The counter plate is the fixed face that a motor brake's friction disc is pressed against, with 1,370 N and half of the brake's 30 Nm. Its neighbours, from the friction face and axis, are the disc, 94 mm across; a turning hub of 51 mm that passes through the middle; and three 9 mm spacers at 52.5 mm radius, at 90°, 210° and 330°, to which M5 screws with 8.5 mm heads clamp it. Leads run past at 60.8 mm radius, the brake works at about 120 °C, and 4,000 plates go into production each year.

It is a flat part with holes, so it is laser-cut from mild steel plate. Both faces are ground, because the friction face has to lie flat and square on the spacers. Grinding 5 mm stock leaves 4.5 mm.

The round part is 99 mm across, 2.5 mm beyond the disc all round. Only three lugs go further, to 58.5 mm radius, which leaves 2.3 mm to the leads. Each lug is 12 mm wide for the 8.5 mm screw head and blends into the rim with 3 mm fillets. A third of the load, 457 N, acts 3 mm from the lug's root and bends it with 34 MPa.

The 68 mm bore clears the hub by 8.5 mm. It also keeps the disc's contact far out, at a mean radius of about 41 mm, where the same force holds more torque than with a bore close round the hub.

CAD program (OpenSCAD, mm):

```openscad
// Counter plate.

$fn = 192;

CLEAR_5 = 5.5;  // ISO 273 clearance hole, M5
BRAKE_SCREW_R = 52.5;
SPACER_START = 90;
PLATE_T = 4.5;
PLATE_D = 99;
PLATE_BORE = 68;
PLATE_LUG_R = 6;
PLATE_FILLET_R = 3;

module brake_spacers() {
    for (k = [0:2])
        rotate(SPACER_START + 120 * k)
            translate([BRAKE_SCREW_R, 0])
                children();
}

module lug() {
    hull() {
        circle(r = PLATE_LUG_R);
        translate([-2 * PLATE_LUG_R, 0])
            circle(r = PLATE_LUG_R);
    }
}

module plate() {
    difference() {
        // fillets where the lugs meet the rim
        offset(r = -PLATE_FILLET_R)
            offset(delta = PLATE_FILLET_R)
                union() {
                    circle(d = PLATE_D);
                    brake_spacers() lug();
                }
        circle(d = PLATE_BORE);
        brake_spacers() circle(d = CLEAR_5);
    }
}

linear_extrude(height = PLATE_T)
    plate();
```
